A model-aircraft servo needs its underside closed, up to a seam 3.3 mm above the base, where the 38.8 × 18.8 mm case above has 1.1 mm walls with rebates 0.5 mm wide and 0.8 mm deep in their inner edges, 28.2 mm long on both sides and 9.2 mm on the end away from the output. Measured from the centre of the base, with x towards the output, four 2 mm screws with heads 3.8 mm across and 1.2 mm high pass up at (±17.1, ±7.1) and may not stand below the base; a 27.6 × 16 mm circuit board lies with its underside at z = 2.6 and soldered legs reaching down to z = 1.9; and a 5 × 2.7 mm rubber neck round three 1.1 mm wires side by side, centred at z = 3.7, leaves through the output end, where the case has the upper part of its notch, 4.7 mm wide and up to z = 4.9, and must be squeezed. The servo sees dust, vibration and exhaust oil, and 50,000 are made a year.

A shallow tray with lips and recesses at this volume is an injection moulding, and PA6-GF30 stands the oil and the screws' clamping.

The floor is 1.2 mm thick, which leaves 0.7 mm under the soldered legs. Two small ledges rise to z = 2.5 and catch the board's edges if it sags.

Each screw head sits in a recess of 2.1 mm radius that runs out through the corner. A closed recess would leave an outer wall of less than 0.2 mm. Above the head, 2.1 mm of solid plastic takes the clamping.

Lips 0.45 mm thick and 0.7 mm high enter the case's rebates with 0.05 mm of play, so they locate the cover and break the dust's path. The output end has no lip, because the notch is there. The notch is 4.7 mm wide with its floor at z = 2.5, so closing the case presses the rubber. The walls have one degree of draft.

The model, in build123d:

```python
"""Bottom cover."""

import math
from build123d import *

LENGTH = 38.8
WIDTH = 18.8
CORNER_R, WALL, DRAFT, INSIDE_R = 1.6, 1.1, 0.5, 0.4
LOW_SEAM_Z = 3.3
SEAM_BREAK = 0.2
LIP_HEIGHT = 0.7
LOW_LIP = 0.45
LOW_LIPS = [(-14, 14)]  # runs along the sides
END_LIP_WIDTH = 9
SCREW_X, SCREW_Y = 17.1, 7.1
SCREW_PLACES = [(sx * SCREW_X, sy * SCREW_Y) for sx in (-1, 1) for sy in (-1, 1)]
HEAD_HEIGHT = 1.2
SCREW_HOLE_D = 2.2
FLOOR, BASE_EDGE_R = 1.2, 0.6
RECESS_R, RECESS_WALL = 2.1, 0.9
BREAK = 0.1
PARTITION_X = -3.8
SEAT_RIB = 0.9
BOARD_WIDTH = 16
BOARD_Z = 2.6
BOARD_LEDGE = 1.4
SLEEVE_Z = 3.7
SLEEVE_NOTCH = (4.7, 2.4)  # closing the case squeezes the rubber by a fifth onto the wires
ON_AXIS = (Align.CENTER, Align.CENTER, Align.MIN)


def level(z):
    return Plane.XY.offset(z)


def extrude_drafted(height, angle, sketch=None, mode=Mode.ADD):
    """Extrudes a level sketch along z; a positive angle narrows it on the way."""
    solids = []
    for solid in extrude(sketch, height, dir=(0, 0, 1), mode=Mode.PRIVATE).solids():
        start, *_, end = solid.faces().sort_by(Axis.Z, reverse=height < 0)
        neutral = Plane(start.center(), z_dir=(0, 0, math.copysign(1, height)))
        solids.append(solid.draft([f for f in solid.faces() if f not in (start, end)], neutral, angle))
    return add(solids, mode=mode)


def lips(length, width, thickness, runs, ends, play=0.0):
    """The locating lips of a seam, on the outside of a rectangle; with play, their rebates."""
    with BuildSketch() as sketch:
        for start, end in runs:
            with Locations(*(((start + end) / 2, side * (width + thickness) / 2) for side in (-1, 1))):
                Rectangle(end - start + 4 * play, thickness + 2 * play)
        with Locations(*((end * (length + thickness) / 2, 0) for end in ends)):
            Rectangle(thickness + 2 * play, END_LIP_WIDTH + 4 * play)
    return sketch.sketch


def corners(radius):
    """What lies within a radius of the case screws, and from there out to the corners."""
    with BuildSketch() as sketch:
        with Locations(*((x + math.copysign(3, x), y + math.copysign(3, y)) for x, y in SCREW_PLACES)):
            RectangleRounded(6 + 2 * radius, 6 + 2 * radius, radius)
    return sketch.sketch


with BuildPart() as cover:
    with BuildSketch(level(LOW_SEAM_Z)):
        RectangleRounded(LENGTH, WIDTH, CORNER_R)
    extrude_drafted(-LOW_SEAM_Z, 2 * DRAFT)
    chamfer(cover.edges().group_by(Axis.Z)[-1], SEAM_BREAK / 2)
    extrude(corners(RECESS_R), HEAD_HEIGHT, mode=Mode.SUBTRACT)
    fillet(cover.faces().sort_by(Axis.Z)[0].edges(), BASE_EDGE_R)
    with BuildSketch(level(LOW_SEAM_Z)) as tray:
        Rectangle(LENGTH - 2 * WALL, WIDTH - 2 * WALL)
        add(corners(RECESS_R + RECESS_WALL), mode=Mode.SUBTRACT)
        fillet([v for v in tray.vertices() if abs(v.X) > LENGTH / 2 - WALL - BREAK or abs(v.Y) > WIDTH / 2 - WALL - BREAK], INSIDE_R + BREAK)
    extrude_drafted(FLOOR - LOW_SEAM_Z, 2 * DRAFT, mode=Mode.SUBTRACT)
    fillet(max(cover.faces().filter_by(Axis.Z).filter_by_position(Axis.Z, FLOOR - BREAK, FLOOR + BREAK), key=lambda f: f.area).edges(), INSIDE_R)
    with BuildSketch(level(LOW_SEAM_Z)):
        add(lips(LENGTH - 2 * WALL, WIDTH - 2 * WALL, LOW_LIP, LOW_LIPS, [-1]))
    extrude(amount=LIP_HEIGHT)
    with BuildSketch(level(FLOOR)):  # two ledges under the board's edges
        with Locations(*((PARTITION_X, side * BOARD_WIDTH / 2) for side in (-1, 1))):
            Rectangle(SEAT_RIB, BOARD_LEDGE)
    extrude(amount=BOARD_Z - BREAK - FLOOR)
    with Locations(*SCREW_PLACES):
        Cylinder(SCREW_HOLE_D / 2, LOW_SEAM_Z, align=ON_AXIS, mode=Mode.SUBTRACT)
    with Locations((LENGTH / 2, 0, SLEEVE_Z)):  # lower part of the rubber neck's notch
        Box(4 * WALL, *SLEEVE_NOTCH, mode=Mode.SUBTRACT)

result = cover.part
```
